This hollow shaft carries a robot joint's motor rotor and drives its strain wave gear at up to 3,000 rpm. z = 0 is the gear's face.

- Gear: 50 mm bore over the shaft's end, 5 mm deep; six M4 on a 42 mm circle from 0°.
- Inside runs a slowly turning cable tube: 25 mm to z 3, tapering to 22 mm at z 5.8, then 22 mm, true within 0.05. Its seal, 25 × 31 × 3, sits in the shaft's mouth.
- Outer seal: 35 mm lip near z 7, put on from the far end.
- Bearings 30 × 42 × 7 at z 11.5 and 49; the rotor, bore 30, is bonded between them.
- Brake disc at z 59 to 65: bore 29, flat 13.5 mm from the axis.
- Code ring at z 77.1 to 81.1 on a 1 mm shim: bore 28, same flat.
- Torque: 6 N m from the motor, 8 from the brake.
- 9,000 a year.

The bore comes first: 23 mm leaves 0.5 mm round the cable tube, ten times its runout. At the gear end it opens to 26 mm for the tube's thicker part and to 31 mm for the seal.

Outside, the shaft steps down from the gear, so everything else slides on from the far end: 35 mm for the seal, 30 for bearings and rotor, 29 for the brake, 28 for the code ring. A cone from 32 to 35 mm, 2.8 mm long, spreads the seal's lip. The 5 mm flange centres the gear and takes its M4 threads.

One flat, milled from the brake to the end, drives the disc and clocks the code ring. It leaves the thinnest wall, 13.5 − 11.5 = 2 mm. Even there 8 N m gives only about 4 MPa, so the bore and the bearings set the sizes, not strength.

I turn it from C45 bar, harden it for the seal and grind the seats.

The part in OpenSCAD (millimetres):

```openscad
// Arm rotor shaft.

$fn = 96;
eps = 0.01;

PILOT_PLAY = 0.04;
BEARING_PRESS = 0.012;
LEAD_IN = 0.5;
CENTRE_PLAY = 0.01;  // H5/h4, of the pilots that centre a gear set's three parts on each other
BEARING_PLAY = 0.02;
BEARING_W = 7;
SPRING_T = 1;
WINDING_H = 4;
SPIGOT_H = 1.5;
SEAL_W = 4;
TUBE_SEAL_W = 3;
TUBE_SEAL_H = 3;
SEAL_LEAD = 2.8;  // each grease seal's lip goes on over a ground cone of this length, 2 to 3 on diameter: 20 to 28 degrees
BOARD_PILLAR = 6;
CODE_RING_T = 4;
CODE_GAP = 1.4;  // a code ring runs 0.5 off its 0.9 high sensor
SHIM_T = 1;

// Arm end
collar_d = 25;
shaft_bore = 23;
shaft_d = 30;
journal_d = 35;
flange_d = 50;
flange_t = 5;
cam_pcd = 42;
cam_n = 6;
cam_m = 4;
tail_d = 29;
flat = 13.5;
brake_t = 18;

// Large drive
ring_t = 11;
bearing_w = 24;
cup_l = 44;
stack = 25;

// The levels of the drive's stack
z_boss = ring_t + bearing_w;
z_plate = z_boss + cup_l;
z_cam = z_plate - SPIGOT_H - 1;
z_shaft = z_cam - flange_t;
z_front = z_plate + SEAL_W;
z_stack = z_front + BEARING_W + 1;
z_floor = z_stack + stack + WINDING_H + 1;
z_rear = z_floor - 0.5;
z_back = z_rear + BEARING_W + SPRING_T + 1.5;
z_brake = z_back + brake_t;
z_board = z_brake + BOARD_PILLAR;

// The corners (diameter, z) of a turned outline as points (radius, z); a third number chamfers that corner.
function chamfered(profile) =
    let (n = len(profile), points = [for (p = profile) [p[0] / 2, p[1]]])
    [for (i = [0 : n - 1])
        each (len(profile[i]) == 2
            ? [points[i]]
            : [for (j = [(i + n - 1) % n, (i + 1) % n])
                let (along = points[j] - points[i])
                points[i] + along * profile[i][2] / norm(along)])];

// From the face that takes the wave generator; J1 to J3 share one shaft.
seat = shaft_d + BEARING_PRESS;
journal = z_front - z_shaft;
tail = z_back - z_shaft;
length = z_board - CODE_GAP - z_shaft;
pilot = flange_d - CENTRE_PLAY;
ring = tail_d - 1 - BEARING_PLAY;
shoulder = length - CODE_RING_T - SHIM_T;
pocket = collar_d + 2 * TUBE_SEAL_H;
relief = TUBE_SEAL_W + SEAL_LEAD + 1;

rotor_shaft_profile = [
    [pocket, 0, 0.3],
    [pilot, 0, LEAD_IN],
    [pilot, flange_t, 0.3],
    [journal_d, flange_t],
    [journal_d, journal - SEAL_LEAD],
    [shaft_d + 2, journal],
    [seat, journal],
    [seat, tail, 0.3],
    [tail_d - PILOT_PLAY, tail],
    [tail_d - PILOT_PLAY, shoulder],
    [ring, shoulder],
    [ring, length, 0.3],
    [shaft_bore, length, 0.3],
    [shaft_bore, relief, 0.3],
    [collar_d + 1, relief],
    [collar_d + 1, TUBE_SEAL_W],
    [pocket, TUBE_SEAL_W]
];

module shaft() {
    difference() {
        rotate_extrude()
            polygon(chamfered(rotor_shaft_profile));

        // flat that drives the brake's disc
        translate([flat, -shaft_d / 2, tail])
            cube([5, shaft_d, 40]);

        for (i = [0 : cam_n - 1])
            rotate([0, 0, i * 360 / cam_n])
                translate([cam_pcd / 2, 0, -eps])
                    cylinder(d = cam_m, h = flange_t + 2 * eps);
    }
}

shaft();
```
